- Job: hang the round back door of a brass clock from a pin at the top of the case.
- Datum: the pin's axis. The pin is 1.5 mm in diameter.
- The leaf works in a notch 10 mm wide, whose floor lies 1.75 mm in front of the axis.
- The door is nickel silver sheet, 0.8 mm thick. Its outer face lies 1.6 mm in front of the axis, and its top edge 2 mm below it.
- The door swings 254° from shut.
- Load: the door's 70 g, and about 7 N at the knob when it is pulled open against its catch.
- Indoors, in plain view, opened once a week. 400 a year.

With so little load, the fit in the notch and the look decide the shape. The leaf is nickel silver like the door, so the two tarnish alike. It is cut as one solid profile, drilled and tumbled, which leaves no open seam round the pin as a rolled sheet would.

The barrel is 3.2 mm across with a 1.6 mm bore, so it turns freely on the pin and clears the notch floor by 0.15 mm. A width of 9.7 mm leaves 0.3 mm of side play.

The flange is 1 mm thick and tangent to the barrel, so its face lands flat on the door's outer face. It reaches 13 mm from the axis and laps the door by about 11 mm, a solder area of roughly 100 mm². A 1.05 mm fillet joins flange and barrel on the outer side, away from the door.

The part in FreeCAD (millimetres):

```python
"""Hinge leaf. Z is the pin's axis; with the door shut, X points down and Y to the front of the case."""

import math

import FreeCAD as App
import Part
from FreeCAD import Vector

NOTCH_W = 10
LEAF_R, LEAF_BORE, LEAF_W, LEAF_L, LEAF_T = 1.6, 1.6, NOTCH_W - 0.3, 13, 1  # the door's half of the hinge

# where the underside of the leaf meets the knuckle
root_y = LEAF_R - LEAF_T
root_x = math.sqrt(LEAF_R**2 - root_y**2)

outline = Part.makePolygon([
    Vector(0, LEAF_R, 0),
    Vector(LEAF_L, LEAF_R, 0),
    Vector(LEAF_L, root_y, 0),
    Vector(root_x, root_y, 0),
])
knuckle = Part.Arc(Vector(root_x, root_y, 0), Vector(0, -LEAF_R, 0), Vector(0, LEAF_R, 0)).toShape()
leaf = Part.Face(Part.Wire(outline.Edges + [knuckle])).extrude(Vector(0, 0, LEAF_W))

root = Vector(root_x, root_y, LEAF_W / 2)
root_edge = min(leaf.Edges, key=lambda e: e.CenterOfMass.distanceToPoint(root))
leaf = leaf.makeFillet(1.05, [root_edge])

leaf = leaf.cut(Part.makeCylinder(LEAF_BORE / 2, LEAF_W))

result = leaf
Part.show(result)
```
